- Bell crank that raises one front corner of a mower deck and passes the motion to a rear crank.
- Datum: the pivot's axis and the outer face. Angles run from the deck arm toward the upright lever.
- Pivot and deck pin (130 mm, 0°): pressed bronze bushes, 22 mm outside.
- Actuator pin: 12 mm stub, at 80 mm and 98°.
- Tube joining left and right cranks: 20 mm outside, at 34 mm and 98°.
- Tie rod bolt: M10, at 130 mm and −88°.
- The actuator pushes up to 1,500 N, 24.5 mm outboard of the outer face, square to the lever.
- Motion: 49°, slow, several times an hour.
- Wet grass. 1,200 a year.

All five holes lie in one plane, so a flat plate is enough: laser-cut S235 with the bush holes reamed, zinc-plated after the tube is welded in.

The offset push sets the thickness. At 8 mm the actuator works 28.5 mm from the plate's middle and twists the lever with 43 N m. On a section 28 x 8 mm that is about 87 MPa of shear, against a limit near 136. A 6 mm plate would see about 143 MPa and yield.

In its own plane the plate is strong. At the pivot it is 44 mm wide with a 22 mm hole, and 1,500 N at 80 mm gives 53 MPa.

The outline is three tapered arms from a 44 mm boss. The deck arm ends in a 19 mm radius, which leaves 8 mm round its bush. The other two end in 14 mm radii. Fillets of 10 mm join the arms, so no sharp notch lies at the boss. The same plate serves both sides.

The part in OpenSCAD (millimetres):

```openscad
/*
Front crank, about its pivot: x to the rear, y up.

The deck arm stands at 4° here, so every angle is 4° more than in the brief (276° is -84°).
The outer face is z = 8 on the left crank and z = 0 on the right one.
*/

$fn = 96;

CRANK_T = 8;
ARM = 130;
ARM_ANGLE = 4;
LEVER = 80;
LEVER_ANGLE = 102;
CROSS_TUBE_AT = 34;
CROSS_TUBE_D = 20;
TIE = 130;
TIE_ANGLE = 276;
BUSH_D = 22;
PIN_STUB_D = 12;

function polar(radius, angle) = radius * [cos(angle), sin(angle)];

module holes(diameter, spots) {
    for (spot = spots)
        translate(spot)
            circle(d = diameter);
}

arms = [[ARM, ARM_ANGLE, 19], [TIE, TIE_ANGLE, 14], [LEVER, LEVER_ANGLE, 14]];

module plate() {
    // Inner corners between the arms, rounded to 10
    offset(r = -10) offset(delta = 10)
        for (arm = arms)
            hull() {
                circle(r = 22);
                translate(polar(arm[0], arm[1]))
                    circle(r = arm[2]);
            }
}

linear_extrude(height = CRANK_T)
    difference() {
        plate();
        holes(BUSH_D, [[0, 0], polar(ARM, ARM_ANGLE)]);
        holes(10.4, [polar(TIE, TIE_ANGLE)]);
        holes(PIN_STUB_D + 0.4, [polar(LEVER, LEVER_ANGLE)]);
        holes(CROSS_TUBE_D + 0.4, [polar(CROSS_TUBE_AT, LEVER_ANGLE)]);
    }
```
